In the knee of a small walking robot, a central crank must be hinged to the two side plates of the shank, and the hinge also keeps the shank from tilting sideways. From the crank's middle, its two plates lie from 1.5 to 3.5 mm on either side with 4.5 mm bores in which the pin must sit fast, while flanged bronze bushes of 3 mm bore lie from 16.15 to 18.65 mm on either side, followed outward by 6 mm long collars from 18.75 mm. The pin rocks through about 35 degrees under as much as 44 N at one bush, greased but open to dust; the yearly need is four.

Fast in the crank and free in the shank: that calls for one pin with a press seat in the middle and a journal at each end. It is 50 mm long, enough for both collars.

The seat is 4.52 mm over the crank's 7 mm, pressed in from one side until a 6.5 mm flange stops it. The body on either side is 4.4 mm, so it passes the 4.5 mm bores freely, and a short taper leads on to the seat.

With 44 N at a bush, 13.9 mm from the crank's face, the body bends with 612 N mm: 73 N/mm² at 4.4 mm diameter. Strength is no issue, but wear is, because the pin only rocks. So it is 42CrMo4, turned, hardened to 45 HRC and ground, against softer bronze.

The journals are 2.97 mm, for 0.03 mm of play. Their shoulders are 32.15 mm apart, which leaves 0.15 mm between the bushes' flanges.

CAD program (OpenSCAD, mm):

```openscad
// Cross pin. Pressed into the crank up to its flange; its ends run in the knee plates, which take the leg's sideways tilt 35 apart.

$fn = 96;

SHEET = 1.5;
THICK = 2.0;
LEAD_IN = 0.3;
PRESS = 0.02;
RUNNING = 0.03;
END_PLAY = 0.15;
SERVO_W = 30.5;
PIN_D = 3;
JOURNAL_D = PIN_D - RUNNING;  // runs in a bronze bush
PIN_BODY = 4.4;
PIN_FLANGE = 6.5;
PIN_FLANGE_T = 0.8;
CROSS_PIN_L = 50;
CROSS_PIN_SEAT = 4.5;
FLANGE_T = 0.6;
CORE_T = 3;
KNEE_U = SERVO_W / 2 + SHEET;
CRANK_U = CORE_T / 2 + THICK;

// One diameter of a turned profile, with a chamfer at either end.
function step(d, start, end, first = 0, last = 0) = [
    if (first > 0) [d / 2 - first, start],
    [d / 2, start + first],
    [d / 2, end - last],
    if (last > 0) [d / 2 - last, end]
];

CROSS_SHOULDER = KNEE_U - FLANGE_T - END_PLAY / 2;
CROSS_PIN = concat(
    step(JOURNAL_D, -CROSS_PIN_L / 2, -CROSS_SHOULDER, first = LEAD_IN),
    step(PIN_BODY, -CROSS_SHOULDER, -CRANK_U - LEAD_IN),
    step(CROSS_PIN_SEAT + PRESS, -CRANK_U, CRANK_U),
    step(PIN_FLANGE, CRANK_U, CRANK_U + PIN_FLANGE_T),
    step(PIN_BODY, CRANK_U + PIN_FLANGE_T, CROSS_SHOULDER),
    step(JOURNAL_D, CROSS_SHOULDER, CROSS_PIN_L / 2, last = LEAD_IN)
);

rotate_extrude()
    polygon(concat([[0, -CROSS_PIN_L / 2]], CROSS_PIN, [[0, CROSS_PIN_L / 2]]));
```
